Slack leads, 2 to 3 mm thick, lie under the rotor of a steering motor and must never touch it. Design the guard between them; 20,000 a year. Heights are from the motor's underside.

Turning parts, by radius and lowest point: magnets 57.4 mm at 43.5; carrier 52 at 39.2; sensor ring 38 at 36.2; circlip 30.4 at 34. The fixed winding, up to 120 °C, spans radii 58.1 to 72 with its sensors and hangs down to 35 mm.

The guard goes in from below, after a 58 mm bearing is on the shaft. The end cover follows, with a bearing boss up to 21.3 mm and a sensor board: 38 mm wide, 32 to 53 mm out at 90°, underside at 32.6 mm, outer plug up to 37 mm.

Housing ribs, 4.5 mm wide, end at 44 mm at 30, 150 and 270°, out to 81 mm radius.

The leads can come from below, from outside or along the shaft, so the guard is a cup with a collar. Glass-filled PBT stands the winding's heat, and injection moulding makes floor, walls and legs in one piece.

Floor and walls are 2 mm thick where they meet; draft thins the outer wall to 1.6 mm at its rim and the collar to 1.7 mm at its end, 1.4 mm at the flat beside the sensor board. The outer wall stands between carrier and winding, about 0.6 mm from the winding's sensors, and ends 2 mm under the magnets. The collar's inside radius is 29.3 mm, so it passes the bearing with 0.3 mm to spare. It ends 1 mm above the boss.

The sensor board arrives later from below. It closes a window in the floor with 1 mm gaps at its sides, too narrow for a 2 mm lead. A notch in the outer wall, 40 mm wide, clears its outer edge and its plug. If the whole notch were as high as the plug needs, it would leave 3.8 mm above the 1.6 mm thick board, and a lead could slip through to the rotor. So the wall comes down to 35.2 mm, 1 mm above the board, and stays at 38 mm only over the plug and 1 mm to each side of it. The brief doesn't give the plug's width: the board's designer is asked for a plug 10 mm wide, in the middle of the board and flush with its outer edge. Along the whole notch the wall's lower edge also has a 2 mm thick lip, inward to the board's edge at 53 mm, because the wall alone stands up to 2.7 mm outside that edge. Over the plug, the lip passes the carrier with 1.3 mm to spare.

Three legs pass under the winding. Their forks straddle the ribs with 0.2 mm play a side and stand on the ribs' ends, which set the height. Sealant in the forks holds them and can be cut for service.

CAD program (CadQuery, mm):

```python
"""Lead guard. A cup under the rotor, with a collar round the shaft: it keeps the slack leads off all that turns."""

import math
import cadquery as cq

MOTOR_R = 86
STACK = 25
STACK_TOP = 70.5
UPPER_BEARING, LOWER_BEARING = (50, 65, 7), (45, 58, 7)  # 61810 and 61809: bore, outside, width
LOWER_BEARING_Z = 13.3
SENSOR_Z = 32.6
SENSOR_W, SENSOR_Y, SENSOR_PLUG = 38, (32, 53), (0, 49.5)
SENSOR_PLUG_W, PCB_T = 10, 1.6  # the plug's width is asked of the board's designer
LAND_FOOT, LAND_W = STACK_TOP - STACK - 1.5, 4.5  # the housing's short lands
GUARD_Z, GUARD_T, GUARD_R, GUARD_BORE_R, GUARD_TOP, GUARD_DRAFT = SENSOR_Z, 2, 57.7, 31.7, 41.5, 0.2  # the lead guard's cup
COLLAR_R, COLLAR_FLARE = 29.3, 5  # its collar passes over the lower bearing
GUARD_GAP, GUARD_NOTCH_Z, GUARD_RELIEF, SHUT_OFF = 1, 38, 26, 3  # its gaps are narrower than the thinnest lead
GUARD_LEGS, GUARD_LEG_R, GUARD_LEG_W, GUARD_FORK, GUARD_PLAY = (30, 150, 270), 80.2, 12, 5, 0.2


def corners(points):
    """For each corner (x, y) or (x, y, radius) of a closed outline: the point, or its arc's start, middle and end."""
    out = []
    for before, here, after in zip(points[-1:] + points[:-1], points, points[1:] + points[:1]):
        p = cq.Vector(*here[:2])
        if len(here) < 3:
            out.append((p,))
            continue
        a, b = (cq.Vector(*before[:2]) - p).normalized(), (cq.Vector(*after[:2]) - p).normalized()
        half = math.acos(a.dot(b)) / 2
        leg = here[2] / math.tan(half)
        out.append((p + a * leg, p + (a + b).normalized() * (here[2] * (1 / math.sin(half) - 1)), p + b * leg))
    return out


def outline(workplane, *points):
    """The closed outline with corners (x, y) or (x, y, radius), drawn on the workplane."""
    ends = corners(points)
    drawn = workplane.moveTo(ends[0][0].x, ends[0][0].y)
    for i, end in enumerate(ends):
        if i > 0:
            drawn = drawn.lineTo(end[0].x, end[0].y)
        if len(end) == 3:
            drawn = drawn.threePointArc((end[1].x, end[1].y), (end[2].x, end[2].y))
    return drawn.close()


def section(*points):
    """A half section (radius, z), revolved about z."""
    return outline(cq.Workplane("XZ"), *points).revolve(360, (0, 0, 0), (0, 1, 0))


LOWER_SHOULDER = LOWER_BEARING_Z + LOWER_BEARING[2]
UPPER_JOURNAL_R = UPPER_BEARING[0] / 2
COLLAR_END, WINDOW_X, WINDOW_Y = LOWER_SHOULDER + 1 + GUARD_GAP, SENSOR_W / 2 + GUARD_GAP, SENSOR_Y[0] - GUARD_GAP
NOTCH = ((WINDOW_X, SENSOR_Z + PCB_T + GUARD_GAP), (SENSOR_PLUG_W / 2 + GUARD_GAP, GUARD_NOTCH_Z))  # half width and roof, over the encoder board's edge and over its plug


def guard_notch():
    """The room under the cup's wall for the encoder board's outer edge and its plug."""
    near, far, bottom = SENSOR_PLUG[1] - GUARD_T, GUARD_R + GUARD_T, GUARD_Z - GUARD_T
    rooms = []
    for x, z in NOTCH:
        grow = (z - bottom) * math.tan(math.radians(SHUT_OFF))
        rooms.append(
            cq.Workplane("XY", origin=(0, (near + far) / 2, bottom))
            .rect(2 * (x + grow), far - near + 2 * grow)
            .workplane(offset=z - bottom)
            .rect(2 * x, far - near)
            .loft()
            .edges("|Y and >Z")
            .fillet(GUARD_T / 2)
        )
    return rooms[0].union(rooms[1])


def guard_lip():
    """It reaches from the cup's wall in to the encoder board's edge; the notch is cut out from under it."""
    near, far, start = SENSOR_Y[1], GUARD_R + GUARD_T, GUARD_Z + GUARD_T / 2
    steps = [
        cq.Workplane("XY", origin=(0, (near + far) / 2, start))
        .rect(2 * (half_width + GUARD_T), far - near)
        .extrude(z + GUARD_T - start, taper=SHUT_OFF)
        for half_width, z in NOTCH
    ]
    return steps[0].union(steps[1]).intersect(cq.Workplane("XY").cylinder(2 * GUARD_TOP, GUARD_R - GUARD_T / 2))


def window_outline(workplane, grow):
    """The window in the floor, with the relief for the shaft, grown by its draft."""
    x, y = WINDOW_X + grow, WINDOW_Y - grow
    relief = GUARD_RELIEF / 2 + grow
    side = ((relief, UPPER_JOURNAL_R - grow), (relief, y), (x, y, GUARD_T + grow), (x, SENSOR_PLUG[1] + grow))
    return outline(workplane, *side, *((-p[0], *p[1:]) for p in reversed(side)))


t, draft, floor, top = GUARD_T, GUARD_DRAFT, GUARD_Z + GUARD_T, LAND_FOOT + GUARD_FORK
half, slot = GUARD_LEG_W / 2, LAND_W / 2 + GUARD_PLAY

# it passes under the winding; its fork straddles a short land and stands on the land's foot
side = [(half, GUARD_Z), (half - draft, top), (slot + 0.8, top), (slot + draft / 2, top - 1), (slot, LAND_FOOT)]
leg = (
    cq.Workplane("YZ")
    .polyline(side + [(-y, z) for y, z in reversed(side)])
    .close()
    .extrude(MOTOR_R)
    .intersect(
        section((GUARD_R - t / 2, GUARD_Z), (GUARD_LEG_R, GUARD_Z), (GUARD_LEG_R - draft, top), (GUARD_LEG_R - t - draft, top),
                (GUARD_LEG_R - t - 2 * draft, floor, t / 2), (GUARD_R - t / 2, floor))
    )
)

guard = section((COLLAR_R + draft, COLLAR_END), (COLLAR_R + t - draft / 2, COLLAR_END), (COLLAR_R + t, GUARD_Z, COLLAR_FLARE),
                (GUARD_R, GUARD_Z), (GUARD_R - draft, GUARD_TOP), (GUARD_R - t + draft, GUARD_TOP), (GUARD_R - t, floor, t / 2),
                (GUARD_BORE_R + draft, floor), (GUARD_BORE_R, GUARD_Z, t / 4), (COLLAR_R, GUARD_Z))
for angle in GUARD_LEGS:
    guard = guard.union(leg.rotate((0, 0, 0), (0, 0, 1), angle))

# The encoder board comes up with the end cover, past a flat on the collar, and closes a window in the floor.
flat = (
    cq.Workplane("YZ")
    .polyline([(WINDOW_Y - draft / 2, COLLAR_END), (GUARD_R, COLLAR_END), (GUARD_R, GUARD_Z), (WINDOW_Y, GUARD_Z)])
    .close()
    .extrude(WINDOW_X, both=True)
)
window = window_outline(cq.Workplane("XY", origin=(0, 0, GUARD_Z)), 0).workplane(offset=2 * t)
window = window_outline(window, 2 * t * math.tan(math.radians(SHUT_OFF))).loft()
guard = guard.cut(flat).cut(window).union(guard_lip()).cut(guard_notch())

result = guard
```
